Between a housing wall and a small track roller, a 2 mm gap has to be filled so that the roller's inner ring can be clamped while its outer ring turns freely. The wall is aluminium with an 8 mm hole; a 5 mm journal comes out of it. At two of the product's four rollers the journal is centred in the hole; at the other two it stands 0.5 mm off centre, and is turned to take up the guide's play. The inner ring is 7.5 mm across and touches the far side of the gap. The outer ring starts just outside that diameter, its face set back another 0.5 mm. An M3 screw clamps the stack with about 2 kN. The window around the roller is 19 mm long. The product needs 1,600 of these a year.

Two contacts of different size set the shape. On the wall side the spacer must bridge the 8 mm hole, so it is 11 mm across and bears on a ring 1.5 mm wide. Where the journal is off centre, that ring narrows to 1 mm on one side and widens to 2 mm on the other, but the hole stays covered and the area is the same. That makes 2,000 N / 45 mm² = 44 MPa on the aluminium, on average.

On the roller side it may touch only the inner ring. A step 7.5 mm across and 0.5 mm high does that, and leaves 1 mm between the wide part and the outer ring. The bore of 5.2 mm slips over the journal, which does the centring.

It is turned and parted from 303 bar, which cuts freely and needs no coating against rust.

CAD program (CadQuery, mm):

```python
"""Roller spacer."""

import cadquery as cq

JOURNAL_D = 5
ROLLER_HUB = 7.5
SPACER_D = 11
SPACER_T = 2


def make_roller_spacer():
    """Its step bears on the roller's inner ring only."""
    return (
        cq.Workplane("XY")
        .circle(SPACER_D / 2)
        .circle((JOURNAL_D + 0.2) / 2)
        .extrude(SPACER_T - 0.5)
        .union(
            cq.Workplane("XY")
            .circle(ROLLER_HUB / 2)
            .circle((JOURNAL_D + 0.2) / 2)
            .extrude(SPACER_T)
        )
    )


result = make_roller_spacer()
```
